A line clamp on an outdoor fuse has two jaws on one M8 bolt. This is the fixed jaw, which passes 200 A from the conductor to a flat copper strip behind it.

Distances are from the bolt's axis.
- Conductors: copper or aluminium, 5 to 13 mm, lying square to the jaw's length; or a flat lug up to 24 mm wide.
- The moving jaw has a groove 10 mm to one side and a heel on the other. The heel is 12 wide, 4 thick and 5 long, centred at 14 mm.
- For thin conductors the heel must pass through this jaw and slide a little as the moving jaw rocks. For thick ones the moving jaw is turned half round, and the heel stands on this jaw's face.
- Bolt force: about 17 kN.
- Need: 80,000 a year, two per fuse.

Brass carries the current, and a tin coat lets it meet both copper and aluminium. At 80,000 a year a permanent die pays, and it forms the hole, groove and notch without machining, given 2 degrees of draft.

The jaw is 24 × 34.5 mm and 5 thick. Its groove, of 7.5 mm radius and 2.5 deep, runs 11.5 mm from the bolt, so a 13 mm conductor clears the 8 mm bolt by 1 mm. On the same side a notch 13 mm wide starts 10 mm from the axis. It lets the heel through with 2 mm to slide, and leaves two lands of the groove to carry the conductor.

The other side stays flat and reaches 16.5 mm, so the turned heel, which ends at 16, stands fully on it. The bolt hole is a cored square, 9.4 mm at the face and about 9 at the back.

CAD program (CadQuery, mm):

```python
"""Clamp seat."""

import cadquery as cq

CORED_HOLE = 9.4
CLAMP_L = 24
CLAMP_SIDES = (18, 16.5)
CLAMP_SEAT_T = 5
DIE_DRAFT = 2
GROOVE_Y, GROOVE_R, GROOVE_DEPTH = 11.5, 7.5, 2.5  # for the thick conductors, up to 13 mm
KEEPER_HEEL = (12, 4)
HEEL_Y = 14
HEEL_ROOM = 4


def rounded_rect(width, height, radius):
    return cq.Sketch().rect(width, height).vertices().fillet(radius)


def clamp_groove(y):
    return (
        cq.Workplane("YZ")
        .center(-y, GROOVE_DEPTH - GROOVE_R)
        .circle(GROOVE_R)
        .extrude(CLAMP_L, both=True)
    )


def clamp_jaw(thickness, bevel, taper, groove_y):
    """One jaw of a line clamp, face down, with its groove on the long side."""
    long, short = CLAMP_SIDES
    return (
        cq.Workplane("XY", origin=(0, (short - long) / 2, 0))
        .placeSketch(rounded_rect(CLAMP_L, short + long, 5))
        .extrude(thickness, taper=taper)
        .faces(">Z")
        .edges()
        .chamfer(bevel)
        .cut(clamp_groove(groove_y))
    )


cored_hole = (
    cq.Workplane("XY")
    .placeSketch(rounded_rect(CORED_HOLE, CORED_HOLE, 1))
    .extrude(CLAMP_SEAT_T, taper=DIE_DRAFT)
)

# notch for the keeper's heel
heel_notch = (
    cq.Workplane("XY", origin=(0, HEEL_ROOM - HEEL_Y - CLAMP_L / 2, 0))
    .placeSketch(rounded_rect(KEEPER_HEEL[0] + 1, CLAMP_L, 1.5))
    .extrude(CLAMP_SEAT_T, taper=-DIE_DRAFT)
)

result = (
    clamp_jaw(CLAMP_SEAT_T, 0.6, DIE_DRAFT, GROOVE_Y)
    .cut(cored_hole)
    .cut(heel_notch)
)
```
